- Turns the advance of a nut into a grip all round a rubber cable seal, without twisting it.
- Datum: the end face of the housing, 11.4 mm inside and 15 mm outside. It has eight notches, each 20° wide and 0.9 mm deep.
- Seal: 11.2 mm outside, reaching 7.8 mm out from the datum. A groove 9.6 mm across and 1.2 wide starts at the datum. The seal's foot must be pressed until the ring meets the end face.
- Nut: bore 13.3 mm, ending in a cone of 35° a side. With 2.2 mm of travel left, the cone is 12.6 mm across at 8.3 mm from the datum.
- The cable's jacket is 5 to 7 mm.
- -40 to 105 °C; flame-retardant, V-0.
- 4,000,000 a year.

Over its last 2.2 mm the nut's cone can drive a claw in by 2.2 × tan 35° = 1.5 mm. Eight fingers, 7.3 mm long from a solid base, take that movement. Their wall is about 0.8 mm at the root and curved, which gives roughly 5% strain. PA6 bends that far without breaking but springs back only in part, which is accepted for a joint made once.

The slots are 1 mm wide at the root and 1.25 at the tips. Closing the tips by 1.5 mm uses up about 1.2 mm, so the fingers do not jam against each other. The tips carry a 35° bevel to match the cone and reach 8.5 mm, just past the rubber.

The base is 1.2 mm thick and fills the seal's groove. Eight teeth, 16° wide and 0.8 long, drop into the housing's notches, so the nut cannot turn the ring. It is injection-moulded; the slots open toward the tips so that the core draws straight out.

The model, in OpenSCAD:

```openscad
// Claw ring.

$fn = 96;

DRAFT = 1;
BORE_DRAFT = 0.5;
PLAY = 0.1;
BODY_D = 18.8;
CONE_ANGLE = 35;
SEAL_D = 11.2;
SEAL_GROOVE_D = 9.6;
CLAW_BASE = 1.2;
CLAW_L = 8.5;
CLAW_T = 0.7;
CLAW_TIP = 0.55;
CLAWS = 8;
CLAW_SLOT = 1;
TOOTH_L = 0.8;
TOOTH_ARC = 16;
BODY_R = BODY_D / 2;
CLAW_RAMP = CLAW_L - (CLAW_T - CLAW_TIP) / tan(CONE_ANGLE);
CLAW_R = SEAL_D / 2 + CLAW_T + CLAW_RAMP * tan(DRAFT);
eps = 0.01;

function rise(run, angle) = run * tan(angle);

// The outline of a length of bore that narrows to its diameter at the end.
function drafted(start, end, diameter, draft = BORE_DRAFT) =
    [[start, diameter / 2 + rise(abs(end - start), draft)], [end, diameter / 2]];

// The solid of an (x, radius) outline about the x axis.
module turned(outline) {
    rotate([0, 90, 0])
        rotate_extrude()
            polygon([for (p = outline) [p[1], p[0]]]);
}

module around(count, start = 0) {
    for (k = [0 : count - 1])
        rotate([start + k * 360 / count, 0, 0])
            children();
}

bore = SEAL_D / 2;
flare = CLAW_SLOT / 2 + rise(CLAW_L - CLAW_BASE, DRAFT);

module slot() {
    linear_extrude(BODY_R)
        polygon([
            [CLAW_BASE, -CLAW_SLOT / 2],
            [CLAW_L, -flare],
            [CLAW_L + eps, -flare],
            [CLAW_L + eps, flare],
            [CLAW_L, flare],
            [CLAW_BASE, CLAW_SLOT / 2]
        ]);
}

// The sector that one tooth fills, centred on +z.
module tooth_sector() {
    w = BODY_R * tan(TOOTH_ARC / 2);
    translate([-TOOTH_L - eps, 0, 0])
        rotate([90, 0, 90])
            linear_extrude(TOOTH_L + 3 * eps)
                polygon([[-w / 2, BODY_R / 2], [w / 2, BODY_R / 2], [w, BODY_R], [-w, BODY_R]]);
}

module ring() {
    difference() {
        turned(concat(
            drafted(CLAW_L, CLAW_BASE, SEAL_D),
            drafted(CLAW_BASE, 0, SEAL_GROOVE_D),
            [[0, CLAW_R], [CLAW_RAMP, bore + CLAW_T], [CLAW_L, bore + CLAW_TIP]]
        ));
        around(CLAWS, 180 / CLAWS) slot();
    }
    intersection() {
        turned([
            [0, bore],
            [eps, bore],
            [eps, CLAW_R - eps],
            [0, CLAW_R],
            [-TOOTH_L, CLAW_R - PLAY],
            [-TOOTH_L, bore + PLAY]
        ]);
        around(CLAWS) tooth_sector();
    }
}

ring();
```
